Lay out and design the tray for a rover's electrics, about 1.7 kg of units, two a year.

Datum: the rover's centreline and pivot line. The bay is 178 mm wide each side and runs from 13 to 405 mm back. Six M4 pillars stand 157 mm each side, at 33, 245 and 340 mm.

Units, length × width, with M4 screws at a pitch 11 mm over the length:
- four motor drivers 60 × 30, resistor 60 × 28 (100 W)
- fuses 54 × 22, contactor 42 × 42, chopper 44 × 24
- converters 56 × 60 and 44 × 46
- computer 100 × 80, network switch 78 × 60
- two radios 78 × 40, navigation unit 40 × 40

Two circuit boards, 160 × 100 (six M3) and 80 × 60 (four M3), have holes 5 mm from their edges.

The battery is ahead and the antennas behind. Units must unscrew from above. Fans blow from the rear.

Everything has to fit one flat sheet and give up its heat to it, so I use 5052 aluminium, 2 mm, laser-cut and left bare. At 330 × 370 mm it keeps 13 mm from the bay's sides.

The heavy currents stay at the front: drivers, fuses, contactor, chopper and resistor stand in one row next to the battery. The larger board and the converters come next, then the computer and the network switch. The radios stand at the rear, close to their antennas.

Nobody can hold a nut under the tray. Thirty 5.4 mm holes therefore take clinch nuts for the units, and ten 4.2 mm holes take pressed M3 standoffs for the boards. Six 4.5 mm holes fit the pillars.

Rounded openings under the boards and under every unit 40 mm wide or more let the fans' air reach them from below. The drivers and the resistor get none. They sit on whole metal, which spreads their heat.

The part in CadQuery (millimetres):

```python
"""Tray."""

from math import cos, radians, sin
import cadquery as cq

CLEAR = {3: 3.4, 4: 4.5, 5: 5.5, 6: 6.6, 8: 9}
TRAY_W = 330
TRAY_L = 370
TRAY_Y = 210
TRAY_T = 2
BOARD_EDGE = 5
TRAY_SCREWS = [(s * 157, y) for s in (-1, 1) for y in (33, 245, 340)]
STANDOFF_D, CLINCH_HOLE = {3: 4.2, 4: 7.1}, 5.4
EAR = 11
UNITS = {  # length between the ears, width, height; places (x, y, turn) on the tray
    "Motor driver": ((60, 30, 24), [(-110, 90, 90), (-70, 90, 90), (110, 90, 90), (70, 90, 90)]),
    "Main fuse": ((54, 22, 24), [(-148, 90, 90)]),
    "Contactor": ((42, 42, 52), [(0, 90, 90)]),
    "Brake chopper": ((44, 24, 18), [(38, 90, 90)]),
    "Dump resistor": ((60, 28, 18), [(146, 90, 90)]),
    "Converter 12 V": ((56, 60, 24), [(-122, 195, 90)]),
    "Converter 5 V": ((44, 46, 20), [(122, 190, 90)]),
    "Computer": ((100, 80, 38), [(-100, 292, 0)]),
    "Network switch": ((78, 60, 25), [(112, 292, 0)]),
    "Radio 900 MHz": ((78, 40, 22), [(-105, 372, 0)]),
    "Radio 2400 MHz": ((78, 40, 22), [(105, 372, 0)]),
    "Navigation unit": ((40, 40, 16), [(0, 366, 0)]),
}
BOARDS = {"Power board": ((160, 100), (0, 195)), "Control board": ((80, 60), (10, 295))}  # size, place
SIDES = (-1, 1)


def polar(radius, angle):
    return radius * cos(radians(angle)), radius * sin(radians(angle))


def board_holes(name):
    (length, width), _ = BOARDS[name]
    return [(a * (length / 2 - BOARD_EDGE), b * (width / 2 - BOARD_EDGE)) for a in ((-1, 0, 1) if length > 120 else SIDES) for b in SIDES]


UNIT_SCREWS = [(x + dx, y + dy) for size, places in UNITS.values() for x, y, turn in places for dx, dy in (polar(s * (size[0] + EAR) / 2, turn) for s in SIDES)]
BOARD_SCREWS = [(x + dx, y + dy) for name, (_, (x, y)) in BOARDS.items() for dx, dy in board_holes(name)]


def rounded_plate(length, width, x, y, turn=0):
    """Flat piece with rounded corners, as thick as the tray."""
    return (
        cq.Workplane("XY")
        .box(length, width, TRAY_T, centered=(True, True, False))
        .edges("|Z")
        .fillet(6)
        .rotate((0, 0, 0), (0, 0, 1), turn)
        .translate((x, y, 0))
    )


part = (
    rounded_plate(TRAY_W, TRAY_L, 0, TRAY_Y)
    .faces(">Z")
    .workplane(origin=(0, 0, TRAY_T))
    .pushPoints(TRAY_SCREWS)
    .hole(CLEAR[4])
    .faces(">Z")
    .workplane(origin=(0, 0, TRAY_T))
    .pushPoints(UNIT_SCREWS)
    .hole(CLINCH_HOLE)
    .faces(">Z")
    .workplane(origin=(0, 0, TRAY_T))
    .pushPoints(BOARD_SCREWS)
    .hole(STANDOFF_D[3])
)
for (length, width), (x, y) in BOARDS.values():  # air under the boards
    part = part.cut(rounded_plate(length - 30, width - 24, x, y))
for (length, width, _), places in UNITS.values():  # and under the larger units
    for x, y, turn in places if width >= 40 else ():
        part = part.cut(rounded_plate(length - 12, width - 14, x, y, turn))

result = part
```
